Design the gear that brings the first motor's torque into the hollow reducer of a welding robot's turret. Cables run through its middle in a fixed 60 mm pipe.

Datum is the end face of the reducer's input sleeve. A spigot 66 mm in diameter rises 4 mm from it, with six M5 threads round it on a 76 mm circle. The motor pinion has 25 teeth, module 2, and stands 105 mm from the axis; its teeth reach from 3 mm below the datum to 17 mm above. The housing leaves a radius of 85 mm and a height of 20 mm, screw heads included.

At the worst the gear passes 50 N·m, in both directions, and it turns at up to 1,260 rpm in grease. 1,000 a year.

The centre distance settles the teeth: 2 × 105/2 − 25 = 80. Their tips reach 82 mm, inside the 85 mm allowed.

50 N·m at 80 mm radius is 625 N. On a 16 mm face that bends the teeth with only about 45 MPa, so wear decides, not strength. The gear is turned and hobbed from 16MnCr5 and case hardened. The face stays inside the pinion's width at both ends, so small errors in height do not matter.

The 66 mm bore is ground after hardening and centres the gear on the spigot; the screws only clamp. Their heads would otherwise stand up toward the housing, so the upper side is recessed 8 mm deep and 136 mm wide. The 5 mm heads sink into it. That leaves an 8 mm web under the screws and a rim of 9.5 mm below the tooth roots.

CAD program (CadQuery, mm):

```python
"""Centre gear. Levels count from the foot of the robot's base: the datum, the end face of the input sleeve, is at z = 268, and the spigot rises along +z."""

import math
import cadquery as cq

LEAD_IN = 0.5  # chamfer of seats, spigots and shaft ends


def polar(radius, angle):
    return (radius * math.cos(math.radians(angle)), radius * math.sin(math.radians(angle)))


def ring(diameter, count, start=0):
    return [polar(diameter / 2, start + 360 * k / count) for k in range(count)]


def spur_teeth(module, teeth, start, end, thinning=0.02):
    """Involute spur teeth of 20 degrees between two levels, thinned by a share of the module; one tooth points along x."""
    radius = module * teeth / 2
    backlash = thinning * module
    pressure = math.radians(20)
    base = radius * math.cos(pressure)
    root, top = radius - 1.25 * module, radius + 1.1 * module
    pitch = 360 / teeth

    def flank(r, side, k):
        roll = math.acos(min(base / r, 1))
        half = math.pi / 2 / teeth - backlash / 2 / radius - math.tan(roll) + roll + math.tan(pressure) - pressure
        return polar(r, k * pitch + side * math.degrees(half))

    sketch = cq.Workplane("XY", origin=(0, 0, start)).moveTo(*flank(root, -1, 0))
    for k in range(teeth):
        if k:
            sketch = sketch.lineTo(*flank(root, -1, k))
        sketch = (
            sketch.threePointArc(flank(radius, -1, k), flank(top, -1, k))
            .lineTo(*flank(top, 1, k))
            .threePointArc(flank(radius, 1, k), flank(root, 1, k))
        )
    return sketch.close().extrude(end - start)


MODULE, TEETH = 2, 80
START, END = 268, 284
J1_GEAR_BORE = 66
J1_GEAR_WEB = 276
RECESS = 136
SCREW_CLEARANCE = 5.5  # M5

tip = MODULE * (TEETH + 2) / 2
bore = J1_GEAR_BORE / 2
recess = RECESS / 2

blank = (
    cq.Workplane("XZ")
    .polyline([
        (tip - LEAD_IN, START),
        (tip, START + LEAD_IN),
        (tip, END - LEAD_IN),
        (tip - LEAD_IN, END),
        (recess + LEAD_IN, END),
        (recess, END - LEAD_IN),
        (recess, J1_GEAR_WEB),
        (bore + LEAD_IN, J1_GEAR_WEB),
        (bore, J1_GEAR_WEB - LEAD_IN),
        (bore, START + LEAD_IN),
        (bore + LEAD_IN, START),
    ])
    .close()
    .revolve(360, (0, 0, 0), (0, 1, 0))
)

screw_holes = (
    cq.Workplane("XY", origin=(0, 0, START))
    .pushPoints(ring(76, 6))
    .circle(SCREW_CLEARANCE / 2)
    .extrude(J1_GEAR_WEB - START)
)

result = blank.cut(screw_holes).intersect(spur_teeth(MODULE, TEETH, START, END))
```
